Where a spray gun's needle leaves the paint chamber, a packing must seal it. A hollow screw behind the packing presses it forward and is tightened as it wears. Distances are in mm from the small end of the cone described first.

- Body: 118 degree cone, from 3.3 across at 0 to 11 at 2.3, then a plain 11 mm hole
- Needle: 3.0 across, stainless, slides 3.5
- Screw: its front holds a cup 8.6 across and 2.7 deep; its 10.6 nose would meet the cone at 2.2
- The screw must be able to advance 1 mm from its first setting
- Paint at 2 bar on the front; lacquers, primers and thinners
- Low drag, since a finger works the needle all day
- 8,000 a year, plus spares

Thinners rule out ordinary rubber, and the needle must slide easily, so the packing is PTFE, turned from rod.

Its nose has the cone's own 118 degrees, from 3.3 to 8.6 mm across. When the screw pushes, the cone wedges the nose inward onto the needle. The bore is 3.03 mm: the needle slips in freely at assembly, and the first tightening closes the 0.03 mm.

The body is 8.6 mm across to fill the cup, which keeps the rear half from creeping outward. The length follows from the wear allowance. The screw's nose meets the cone at 2.2 mm, it must start 1 mm behind that, and the cup is 2.7 mm deep: 2.2 + 1 + 2.7 = 5.9 mm.

The part in FreeCAD (millimetres):

```python
"""Packing."""

from math import radians, tan

import FreeCAD as App
import Part
from FreeCAD import Vector

NEEDLE_WAY_D = 3.3
NEEDLE_D = 3
PACKING_D, PACKING_L, PACKING_BORE = 8.6, 5.9, NEEDLE_D + 0.03
POINT = tan(radians(31)) / 2  # length of a drill's point for each mm of its diameter
PACKING_NOSE = (PACKING_D - NEEDLE_WAY_D) * POINT

X = Vector(1, 0, 0)

nose = Part.makeCone(NEEDLE_WAY_D / 2, PACKING_D / 2, PACKING_NOSE, Vector(0, 0, 0), X)
body = Part.makeCylinder(
    PACKING_D / 2, PACKING_L - PACKING_NOSE, Vector(PACKING_NOSE, 0, 0), X
)
bore = Part.makeCylinder(PACKING_BORE / 2, PACKING_L, Vector(0, 0, 0), X)
packing = nose.fuse(body).cut(bore).removeSplitter()

result = packing
Part.show(result)
```
